A ball screw is held by a pair of angular contact bearings, and something has to clamp their inner rings against the screw's shoulder. That is this part. Measure from the bearings' rear face.

The journal behind them is threaded M10 × 0.75. The inner rings are 13.8 outside; the outer rings stand still and begin right beside them, so they must not be touched. A fixed cap surrounds the place with a 19 mm bore, and is fitted afterwards. The next thing on the shaft is a coupling. Keep it within 6 mm of the bearings, because every millimetre lengthens the machine.

The screw pulls with up to 680 N, reverses all day at up to 900 rpm, and the clamping must not work loose. 1,600 a year.

Length is scarce, so the nut is only 4.5 mm thick. That still gives six turns of the fine thread. The rings stay clamped only if the nut is tightened harder than the screw pulls: to 2,000 N, about three times as much. Over half of the nut's length, this and the pull together shear the thread with about 2,680 / (π × 9.5 × 2.25) = 40 N/mm², which is still little for steel.

A nose 0.5 long and 12.6 across presses on the inner rings alone and holds the wider body off the outer ones. Nose and thread are turned in one chucking from 11SMnPb30, so the nose bears squarely and doesn't tilt the rings. The steel cuts cleanly at this volume, and blackening protects it.

The body is 17.6 across and turns inside the cap with 0.7 mm to spare. Two flats, 15 apart, take a thin spanner before the cap goes on.

Against loosening there is a radial hole for an M2 set screw. It lies in the round part of the rim, where a 3 mm screw ends 0.8 below the surface and can't catch the cap.

CAD program (FreeCAD, mm):

```python
"""Lock nut. Its nose clamps both inner rings of the fixed pair against the screw's shoulder"""

import FreeCAD as App
import Part
from FreeCAD import Vector

JOURNAL_D = 10
SHOULDER_D = 12.6
LOCK_D = 17.6
LOCK_T = 4.5
LOCK_FLATS = 15
LOCK_NOSE_L = 0.5
LOCK_SET_D = 2
LOCK_SET_AT = 2.8
UP = Vector(0, 1, 0)

nut = Part.makeCylinder(LOCK_D / 2, LOCK_T - LOCK_NOSE_L, Vector(0, 0, LOCK_NOSE_L))
nut = nut.common(Part.makeBox(LOCK_FLATS, LOCK_D + 1, LOCK_T, Vector(-LOCK_FLATS / 2, -(LOCK_D + 1) / 2, 0)))
nut = nut.fuse(Part.makeCylinder(SHOULDER_D / 2, LOCK_NOSE_L)).removeSplitter()
nut = nut.cut(Part.makeCylinder(JOURNAL_D / 2, LOCK_T + 2, Vector(0, 0, -1)))
nut = nut.cut(Part.makeCylinder(LOCK_SET_D / 2, LOCK_D, Vector(0, 0, LOCK_SET_AT), UP))

result = nut.removeSplitter()
Part.show(result)
```
